A large gear ring on our welding positioner needs grease on its teeth while the guards stay closed and the table is jogged round. Design the piece that delivers it; 100 a year.

The datum is the front face of the steel plate behind the gear. The teeth run from 12 to 56 mm ahead of it, with their tips at 426 mm radius. At 436 mm radius the plate has an 18 mm hole, through which a G1/8 push-in fitting with a 6 mm line comes from behind. Its thread is 6 mm long. Two M6 threads, 12 mm deep, flank the hole, 15 mm to each side across the radius. A sheet guard lies 66 mm ahead of the plate, and screw heads must clear it too.

Grease comes from a hand gun. There is no other load, but the piece must never touch the teeth.

Grease has to reach the full 44 mm of tooth width from one inlet, so I use a drilled block that stands beside the tips. It is 16 × 45 × 55 mm, sawn from brass bar. Brass drills cleanly and needs no paint against rust. Centred at 436 mm radius, its inner face lies at 428, which is 2 mm off the teeth.

The G1/8 thread is in the foot, over the plate's hole. From there a 5 mm gallery runs 50 mm up and stops short of the top, so it needs no plug. Three 2 mm jets leave it towards the teeth at 20, 34 and 48 mm, all within the tooth width.

Two 6.6 mm holes run the full height at ±15 mm. M6 × 65 screws pass them and enter the plate by 10 mm. Their heads end at 61 mm, clear of the guard at 66. All holes are straight, so sawing, drilling and tapping finish the piece.

The model, in FreeCAD:

```python
"""Grease nozzle."""

import FreeCAD as App
import Part
from FreeCAD import Vector

pipe_d, pipe_pitch, pipe_depth = 9.73, 0.907, 10  # ISO 228 G1/8
nozzle_t, nozzle_w, nozzle_length, nozzle_screw_pitch = 16, 45, 55, 30
gallery_d, gallery_length, jet_d, jet_zs = 5, 50, 2, (20, 34, 48)
CLEAR = {3: 3.4, 4: 4.5, 5: 5.5, 6: 6.6, 8: 9, 10: 11}
nozzle_holes = [(0, side * nozzle_screw_pitch / 2) for side in (-1, 1)]

nozzle = Part.makeBox(nozzle_t, nozzle_w, nozzle_length, Vector(-nozzle_t / 2, -nozzle_w / 2, 0))
nozzle = nozzle.cut(Part.makeCylinder(pipe_d / 2, pipe_depth))  # G1/8
nozzle = nozzle.cut(Part.makeCylinder((pipe_d - pipe_pitch) / 2, pipe_depth + 3))
nozzle = nozzle.cut(Part.makeCylinder(gallery_d / 2, gallery_length))
for z in jet_zs:
    nozzle = nozzle.cut(Part.makeCylinder(jet_d / 2, nozzle_t / 2, Vector(0, 0, z), Vector(-1, 0, 0)))
for x, y in nozzle_holes:
    nozzle = nozzle.cut(Part.makeCylinder(CLEAR[6] / 2, nozzle_length, Vector(x, y, 0)))

result = nozzle.removeSplitter()
Part.show(result)
```
